Each supply of a mixing valve passes through a housing that holds its shut-off and strainer; with two per valve, 8,000 are needed a year. The datum is the point where the vertical pipe axis meets the shut-off axis, which leans 15° up from horizontal toward the front. Above, a 1/2-14 NPT elbow has its face at 21.5 mm and takes 12.5 mm of thread. Below comes a 1/2-14 NPT supply pipe, with a cone strainer 18.33 mm across its rim that the flow must not carry inward. On the leaning axis, a 16 mm poppet with a 2 mm thick, 13 mm rubber disc closes at the datum; the disc may be squeezed only 0.4 mm. An M20 × 1.5 bonnet with a 2 mm O-ring seats at 18 mm. Pressure is 860 kPa, 1,720 on test, at up to 82 °C. The shop's pipe tap needs 25 mm of depth.

The water has to rise behind a seat, pass forward through it and turn up again. That calls for cores, so the housing is sand-cast in brass CC754S.

A 3.5 mm partition carries the 9 mm seat. From the chamber in front of it, an 8 mm cored passage climbs to the 13 mm outlet. Round the seat a ledge stands 1.6 mm high. The poppet lands on it when the 2 mm disc is squeezed by 0.4 mm, so a hard turn cannot crush the rubber.

The inlet face is 29 mm below the datum. A tap going 25 mm in would cut into the partition, so the port is drilled 18.3 mm deep and single-point threaded for 15.5 mm. The drilling's floor is the ledge that holds the strainer against the flow.

The inlet end is a 27 mm hexagon for the wrench, with 2.5 mm of wall at the flats where the mouth is countersunk. A raised arrow shows the flow.

CAD program (FreeCAD, mm):

```python
"""Stop body."""

import math

import FreeCAD as App
import Part
from FreeCAD import Vector

NPT = 21.3
NPT_TAPER = 16
NPT_DRILL = 18.25
NPT_MOUTH = 21.22
NPT_GRIP = 12.5  # wrenched 2.4 turns past hand-tight, with sealant
NPT_THREADED, NPT_DRILLED, NPT_SINK = 15.5, 18.3, 22
NPT_INNER = round(NPT_MOUTH - NPT_THREADED / NPT_TAPER, 2)
FITTING_END = 25.5
WATERWAY = 15.2
STOCK = 1.5
BLEND = 3
GLAND = 1.6
GLAND_W = 2.7
STOP_BORE = 13
STOP_DROP, LEAN, STOP_BELLY, STOP_NECK = 47, 15, (15.3, -4), (11.4, 18)
STOP_AF, STOP_HEX = 27, (-29, -19.5)
STOP_TOP, INLET_FLOOR = STOP_DROP - FITTING_END + NPT_GRIP, STOP_HEX[0] + NPT_DRILLED
ARROW_SHAFT = [(-0.9, -10), (0.9, -10), (0.9, 0), (-0.9, 0)]  # runs into the head
ARROW_HEAD = [(2.4, -1), (0, 4), (-2.4, -1)]
CHECK_SEAT, PARTITION, UNDER_SEAT, OUTLET_FLOOR = 9, 3.5, (10.5, 5.5), 13
LINK_D, LINK_L, LINK_FOOT, LINK_LEAN = 8, 14.5, (0, -6, 2), 22  # from the seat's chamber to the outlet
BONNET_D = 27.6
BONNET_HEAD = (18, 25.7)
BONNET_THREAD = 20
BONNET_PITCH = 1.5
BONNET_TAPPED = 5.5
BONNET_NECK = 17.6  # carries the O-ring
DISC_T = 2
SQUEEZE, LEDGE_D = 0.4, 14  # the poppet lands on a ledge when the disc is squeezed so far
LEANING = (Vector(0, 0, 0), Vector(1, 0, 0), 90 - LEAN)


def turned(points):
    """A solid of revolution about Z through (radius, height) points."""
    outline = [Vector(r, 0, z) for r, z in points]
    face = Part.Face(Part.makePolygon(outline + outline[:1]))
    return face.revolve(Vector(0, 0, 0), Vector(0, 0, 1), 360)


def drafted(points, x, height, taper):
    """A prism along +x on a convex outline of (y, z) points, narrowing by the taper angle."""
    base = [Vector(x, y, z) for y, z in points]
    inset = height * math.tan(math.radians(taper))
    count = len(base)
    top = []
    for i in range(count):
        before = (base[i] - base[i - 1]).normalize()
        after = (base[(i + 1) % count] - base[i]).normalize()
        shift = (after - before) * (inset / before.cross(after).Length)
        top.append(base[i] + shift + Vector(height, 0, 0))
    faces = [Part.Face(Part.makePolygon(p + p[:1])) for p in (base, top)]
    for i in range(count):
        j = (i + 1) % count
        faces.append(Part.Face(Part.makePolygon([base[i], base[j], top[j], top[i], base[i]])))
    return Part.Solid(Part.Shell(faces))


def stop_outside():
    neck_end = Vector(0, *STOP_NECK)
    hex_end = Vector(0, STOP_AF / 2 - 0.3, STOP_HEX[1])
    arc = Part.Arc(neck_end, Vector(0, *STOP_BELLY), hex_end).toShape()
    lines = Part.makePolygon([
        hex_end,
        Vector(0, 0, STOP_HEX[1]),
        Vector(0, 0, STOP_NECK[1]),
        neck_end,
    ])
    belly = Part.Face(Part.Wire([arc] + lines.Edges)).revolve(
        Vector(0, 0, 0), Vector(0, 0, 1), 360
    )
    # Machining stock on the bonnet's mouth, coned for draft
    r, face = (BONNET_D - 1) / 2, BONNET_HEAD[0]
    bonnet = turned([(0, 0), (r, 0), (r, face), (r - 0.2, face + STOCK), (0, face + STOCK + 1.2)])
    body = belly.fuse(bonnet.rotated(*LEANING))
    # Blend where the bonnet meets the belly
    seam = [e for e in body.Edges if isinstance(e.Curve, Part.BSplineCurve)]
    body = body.makeFillet(BLEND, seam)
    neck = Part.makeCylinder(
        NPT / 2 + STOCK, STOP_TOP - STOP_NECK[1], Vector(0, 0, STOP_NECK[1])
    )
    # Flats face +x and -x
    corner = STOP_AF / 2 / math.cos(math.pi / 6)
    corners = [
        Vector(
            corner * math.cos(math.radians(30 + 60 * i)),
            corner * math.sin(math.radians(30 + 60 * i)),
            STOP_HEX[0],
        )
        for i in range(6)
    ]
    hexagon = Part.Face(Part.makePolygon(corners + corners[:1])).extrude(
        Vector(0, 0, STOP_HEX[1] - STOP_HEX[0])
    )
    # flow arrow
    side = STOP_BELLY[0] - 2
    shaft = drafted(ARROW_SHAFT, side, 2.5, 3)
    head = drafted(ARROW_HEAD, side, 2.5, 3)
    return body.fuse(neck).fuse(hexagon).fuse(shaft.fuse(head))


def stop_waterways():
    """Cored: the inlet rises behind the seat, the outlet leaves in front of it"""
    r, top = WATERWAY / 2, UNDER_SEAT
    chamber = turned([
        (0, INLET_FLOOR - 3),
        (r, INLET_FLOOR - 3),
        (r, INLET_FLOOR + 1),
        (top[0], INLET_FLOOR + 4),
        top,
        (0, top[1]),
    ])
    rim = [e for e in chamber.Edges if e.BoundBox.ZMin > top[1] - 0.1]
    chamber = chamber.makeFillet(3, rim)
    partition = Part.makeBox(80, 80, 40, Vector(-40, -40, -PARTITION)).rotated(*LEANING)
    outlet = turned([
        (0, OUTLET_FLOOR),
        (STOP_BORE / 2 - 2, OUTLET_FLOOR),
        (STOP_BORE / 2, OUTLET_FLOOR + 2),
        (STOP_BORE / 2, STOP_TOP),
        (0, STOP_TOP),
    ])
    lean = math.radians(LINK_LEAN)
    link = Part.makeCylinder(
        LINK_D / 2, LINK_L, Vector(*LINK_FOOT), Vector(0, math.sin(lean), math.cos(lean))
    )
    return chamber.cut(partition).fuse(outlet).fuse(link)


def pipe_port():
    """The inlet's mouth with 1/2 NPT female thread."""
    face, r, sink = STOP_HEX[0], NPT_INNER / 2, (NPT_SINK - NPT_INNER) / 2
    return turned([
        (0, face),
        (r + sink, face),
        (r, face + sink),
        (r, face + NPT_THREADED),
        (NPT_DRILL / 2, face + NPT_THREADED),
        (NPT_DRILL / 2, INLET_FLOOR),
        (0, INLET_FLOOR),
    ])


def bonnet_port():
    """M20 x 1.5 female thread under a counterbore for the O-ring, down to the seat."""
    face, head = BONNET_HEAD
    gland = BONNET_NECK / 2 + GLAND
    drill = (BONNET_THREAD - BONNET_PITCH) / 2
    return turned([
        (0, -PARTITION - 1),
        (CHECK_SEAT / 2, -PARTITION - 1),
        (CHECK_SEAT / 2, 0),
        (LEDGE_D / 2, 0),
        (LEDGE_D / 2, DISC_T - SQUEEZE),
        (drill, DISC_T - SQUEEZE),
        (drill, BONNET_TAPPED),
        (BONNET_THREAD / 2, BONNET_TAPPED),
        (BONNET_THREAD / 2, face - GLAND_W),
        (gland, face - GLAND_W),
        (gland, face - 0.4),
        (gland + 0.4, face),
        (BONNET_D / 2, face),
        (BONNET_D / 2, head),
        (0, head),
    ]).rotated(*LEANING)


# Turns the neck down to the male thread
neck_turning = turned([
    (NPT / 2 - 1.2, STOP_TOP),
    (NPT / 2, STOP_TOP - 1.2),
    (NPT / 2, STOP_NECK[1]),
    (13, STOP_NECK[1]),
    (13, STOP_TOP),
])

result = (
    stop_outside()
    .cut(stop_waterways())
    .cut(neck_turning)
    .cut(pipe_port())
    .cut(bonnet_port())
    .removeSplitter()
)
Part.show(result)
```
